Mud and grit thrown up under a pickup must be kept off the lip seal where the drive enters the rear axle. The guard turns with the input flange, at up to 5,000 rpm.

Take the shoulder on the flange's hub as zero and measure toward the axle:
- From 0 to 3 the hub has a seat 52.08 mm across for the guard. Beyond it the hub is smaller.
- The fixed nose of the axle ends at 9. From there to 15.5 it is turned down to 97 mm across; behind that it is about 101 mm.
- The seal sits flush in the nose's end.

It meets salt water, stones and -40 to 120 °C. 60,000 a year.

A flat disc would leave an open slot in front of the seal. I make a cup whose skirt reaches back over the turned-down end of the nose, so that dirt has to turn two corners.

The skirt is 12.5 mm deep and overlaps the nose by 3.5 mm. It is 101 mm across inside, 2 mm clear of the step all round, and stops 3 mm short of the step's end, so a little wobble or packed mud doesn't make it rub.

It is drawn from 1.5 mm DC01 sheet with a 4 mm outer corner radius. The 52.0 mm bore presses onto the 52.08 mm seat, against the shoulder. The bore is sized after drawing, since the grip depends on it, and the cup is then zinc plated all over against salt. The fit leaves room for the zinc, which tightens it slightly.

The model, in CadQuery:

```python
"""Dust deflector."""

import cadquery as cq

DEFLECTOR_R = 52
DEFLECTOR_T = 1.5
DEFLECTOR_H = 12.5
DEFLECTOR_BORE = 26

result = (
    cq.Workplane("XY")
    .circle(DEFLECTOR_R)
    .extrude(DEFLECTOR_H)
    .faces("<Z")
    .edges()
    .fillet(4)
    .faces(">Z")
    .shell(-DEFLECTOR_T)
    .faces("<Z")
    .workplane(origin=(0, 0, 0))
    .hole(2 * DEFLECTOR_BORE)
)
```
